Two woofers close the ends of a sealed plastic chamber in a speaker. One gasket goes under each, so 4,000 are needed a year. Everything is centred on the chamber's axis.

- The woofer's steel rim is flat, 158 mm across, with flats at top and bottom 132 mm apart.
- The chamber's bore is 123.4 mm at one end and 121 mm at the other. At the smaller end the sealing face is a ring only 3 mm wide, from 121 to 127 mm.
- Six screws on a 146 mm circle clamp the rim on pads 8.4 mm across, which hold it 1 mm off the sealing face.
- The joint must stay airtight and silent while the cones move, with the same gasket at both ends.
- It is indoors, beside a warm driver.

The pads fix the closed gap at 1 mm, so the gasket only has to fill it with steady pressure. I use closed-cell foam 1.5 mm thick. It is squeezed by a third, which seals on moulded plastic without bending the woofer's rim.

The hole is 121 mm, so the gasket covers the whole of the narrow 3 mm ring. At the wider end it overhangs the bore by 1.2 mm, which does no harm.

Outside it is 136.6 mm across. The pads begin at 137.6 mm, so it lies 0.5 mm inside them and can't be trapped under one, which would spoil the gap. Flats 132 mm apart follow the rim.

The narrowest web, at the flats, is 5.5 mm. That is wide enough to cut cleanly with a steel-rule die and to handle without tearing.

CAD program (FreeCAD, mm):

```python
"""Woofer gasket."""

import math

import FreeCAD as App
import Part
from FreeCAD import Vector

FRAME_FLATS = 132
FRAME_PCD = 146
CHAMBER_BORE = 121
BOSS_D = 8.4
GASKET_T = 1.5
WOOFER_GASKET = (FRAME_PCD - BOSS_D - 1, FRAME_FLATS)


def flatted(diameter, flats, thickness):
    """A disc with a flat at top and bottom."""
    r = diameter / 2
    y = flats / 2
    x = math.sqrt(r**2 - y**2)
    z = -thickness / 2
    outline = Part.Wire([
        Part.Arc(Vector(x, -y, z), Vector(r, 0, z), Vector(x, y, z)).toShape(),
        Part.LineSegment(Vector(x, y, z), Vector(-x, y, z)).toShape(),
        Part.Arc(Vector(-x, y, z), Vector(-r, 0, z), Vector(-x, -y, z)).toShape(),
        Part.LineSegment(Vector(-x, -y, z), Vector(x, -y, z)).toShape(),
    ])
    return Part.Face(outline).extrude(Vector(0, 0, thickness))


bore = Part.makeCylinder(CHAMBER_BORE / 2, 2 * GASKET_T, Vector(0, 0, -GASKET_T))
gasket = flatted(*WOOFER_GASKET, GASKET_T).cut(bore)

result = gasket
Part.show(result)
```
